Four string currents are measured in one module that snaps onto a 35 mm DIN rail; this is the lower half of its housing. Measure from the middle of the rail's front face: x along the rail, y down, z forward. The upper half hangs on the rail's upper lip and meets this one at y = 0, with 2.4 mm sockets at x = ±17.5, z = 33. The rail's lower lip, 1 mm thick, ends at y = 17.5. Insulated leads at up to 1,000 V run along y at x = ±7.5 and ±27.5, z = 23, through 7 mm eyes. Round each sits a ferrite ring, 9.6 mm bore, 13.6 mm outside and 8 mm long, centred on y = 0. A board 68 × 37 × 1.6 mm has its rear face at z = 10.8; connector shrouds, 20.3 × 9 mm, pass both ends at z = 6.3. Modules follow at 72 mm pitch, and fuse holders begin at y = 41. Air reaches about 59 °C; 8,000 a year.

The housing has to insulate 1,000 V leads, hold rings and board in place, and clip to the rail. Flame-retardant polycarbonate does all three, and its toughness suits the clip. All features open along y, so a two-plate mould without slides makes the half.

Each eye is a tube of 9.6 mm outside and 7 mm bore that carries half a ring; a 10.2 mm shoulder stops the ring 4 mm from the joint. Two ribs and the roof of the base hold the board between them. The mould's draft narrows their gap towards the board's edge, y = 18.5, and a 1.6 mm board with the usual 10% tolerance can be 1.76 mm thick. A base 14 mm high would leave it only 1.58 mm there. This one is 14.3 mm high and leaves 1.88 mm, so 0.12 mm remains for the moulding's own tolerance. The board's other edge lies in the upper half, whose designer is asked to raise that base by the same 0.3 mm. Pegs at x = ±17.5 stand 3 mm proud and line up the halves.

For the rail, a slot frees a beam 44 mm long and 1.7 mm thick, with a ramped barb 12 mm wide at its middle. The barb reaches 1.5 mm behind the lip. With 16 mm of free beam on each side, snapping on strains it by 6 × 1.5 × 0.85 / 16² = 3%, which polycarbonate stands for occasional fitting.

CAD program (CadQuery, mm):

```python
"""Sensor lower half. A slot frees a beam, whose ramped barb snaps behind the rail's lower lip."""

import math
import cadquery as cq

RAIL_W = 35
FOOT_RECESS, FOOT_SLOT, FOOT_REACH, FOOT_BACK = 35.3, 1.3, 1.8, 4
MODULE = 18
HOLDER_WALL = 1.5
DRAFT = 0.5
RIB, ROOT = 1.2, 0.4  # inner walls, and the radius of inside corners
PLAY = 0.25
PEG_D = 2.4
CONTACT_Z = 25
CAGE_OPEN = 4
WIRE_Z = CONTACT_Z - CAGE_OPEN / 2
SENSOR_L, SENSOR_H, SENSOR_BASE, SENSOR_NOSE, SENSOR_D = 4 * MODULE, 41, 14.3, 23, 40  # under the base's roof a board of 1.76 has room
SENSOR_EYES, SENSOR_EYE_D, SENSOR_PAD, SENSOR_PAD_X = [-27.5, -7.5, 7.5, 27.5], 7, (4, 8, 0.4), 29
SENSOR_BEAM, SENSOR_BARB, SENSOR_RIBS, SENSOR_PEG_Z = 44, 12, [-17.5, 17.5], 33
CORE = (9.6, 13.6, 8)
SENSOR_BOARD_Z = 10.8
SHROUD = (11.5, 20.3, 9)
SHROUD_Z = SENSOR_BOARD_Z - SHROUD[2] / 2


def centred(wide, high, x, z, depth):
    """A block from y = 0 towards +y, centred on (x, z), with the mould's draft."""
    return cq.Workplane("ZX").center(z, x).rect(high, wide).extrude(depth, taper=DRAFT)


def drafted(x0, x1, z0, z1, depth):
    """A block between two pairs of limits, from y = 0 towards +y, with the mould's draft."""
    return centred(x1 - x0, z1 - z0, (x0 + x1) / 2, (z0 + z1) / 2, depth)


def drafted_pin(d, length, root, pull):
    """A pin from its root along y (pull: 1 or -1), with the mould's draft."""
    tip = d / 2 - length * math.tan(math.radians(DRAFT))
    return cq.Workplane(obj=cq.Solid.makeCone(d / 2, tip, length, cq.Vector(*root), cq.Vector(0, pull, 0)))


def sharp_core(top, depth):
    """The core of a room below this top, with notches for the two ribs, which thicken with depth."""
    half, seat = SENSOR_L / 2 - HOLDER_WALL, SENSOR_BOARD_Z - 0.15
    spread = depth * math.tan(math.radians(DRAFT))
    ribs = (
        cq.Workplane("XZ", origin=(0, depth, 0))
        .pushPoints([(x, (seat + spread) / 2) for x in SENSOR_RIBS])
        .rect(RIB + 2 * spread, seat + spread)
        .extrude(depth, taper=DRAFT)
    )
    return drafted(-half, half, HOLDER_WALL, top - HOLDER_WALL, depth).cut(ribs)


def pocket(top, depth):
    """The core of a room in a moulding: it rounds the room's corners and the roots of its walls."""
    deeper = (
        sharp_core(top, depth + 1)
        .edges("not (<Y or >Y)")
        .filter(lambda e: abs(e.Center().z - SENSOR_BOARD_Z) > 1)  # all but the ribs' own corners
        .fillet(ROOT + 0.1)
    )
    return sharp_core(top, depth).faces(">Y").edges().fillet(ROOT).intersect(deeper)


def sensor_outside(side):
    """side: the end at which its face has the pad for a marker."""
    half = SENSOR_L / 2 - 0.05
    wide, high, proud = SENSOR_PAD
    return (
        drafted(-half, half, 0, SENSOR_D, SENSOR_NOSE / 2)
        .faces(">Z").edges("not <Y").chamfer(0.8)
        .union(drafted(-half, half, 0, SENSOR_BASE, SENSOR_H / 2))
        .union(drafted(-half, half, -FOOT_BACK, HOLDER_WALL, RAIL_W / 2 + 2))
        .edges(cq.selectors.NearestToPointSelector((0, SENSOR_NOSE / 2, SENSOR_BASE)))
        .fillet(ROOT)
        .union(centred(wide, 2 * proud, side * SENSOR_PAD_X, SENSOR_D, high / 2))
    )


def sensor_half(recess, pad_side):
    """The half at +y. The board lies between two ribs and the base's roof; each eye is a tube that carries a core."""
    wall, nose = HOLDER_WALL, SENSOR_NOSE / 2
    housing = sensor_outside(pad_side)
    for top, depth in ((SENSOR_D, nose), (SENSOR_BASE + 0.05, SENSOR_H / 2)):
        housing = housing.cut(pocket(top, depth - wall))
    housing = housing.cut(drafted(-SENSOR_L, SENSOR_L, -FOOT_BACK - 1, 0.15, recess))
    for s in (-1, 1):  # windows for the bus
        housing = housing.cut(centred(4, SHROUD[2] + PLAY, s * SENSOR_L / 2, SHROUD_Z, (SHROUD[1] + PLAY) / 2))
    for x in SENSOR_EYES:
        root = (x, nose - wall, WIRE_Z)
        housing = housing.union(drafted_pin(CORE[0], nose - wall, root, -1))
        housing = housing.union(drafted_pin(CORE[0] + 0.6, nose - wall - CORE[2] / 2, root, -1))
    housing = (
        housing.edges("%CIRCLE")
        .filter(lambda e: e.IsClosed() and abs(e.Center().y - (nose - wall)) < 0.01)
        .fillet(ROOT)
    )
    for x in SENSOR_EYES:
        housing = housing.cut(drafted_pin(SENSOR_EYE_D, nose, (x, 0, WIRE_Z), 1))
    return housing


face, room = FOOT_RECESS - RAIL_W / 2, SENSOR_NOSE / 2 - HOLDER_WALL
barb = (
    cq.Workplane("YZ")
    .polyline([
        (face, 0.3 - FOOT_BACK),
        (face, -FOOT_SLOT),
        (face - FOOT_REACH, -FOOT_SLOT - 0.03),
        (face - FOOT_REACH, -2),
    ])
    .close()
    .extrude(SENSOR_BARB / 2, both=True)
)
half = (
    sensor_half(face, 1)
    .cut(drafted(-SENSOR_BEAM / 2, SENSOR_BEAM / 2, -FOOT_SLOT - 0.15, 0.15, SENSOR_H / 2))
    .union(barb)
)
for x in SENSOR_RIBS:  # pegs that locate the other half
    half = half.union(drafted_pin(PEG_D, room + 3, (x, room, SENSOR_PEG_Z), -1))

result = half
```
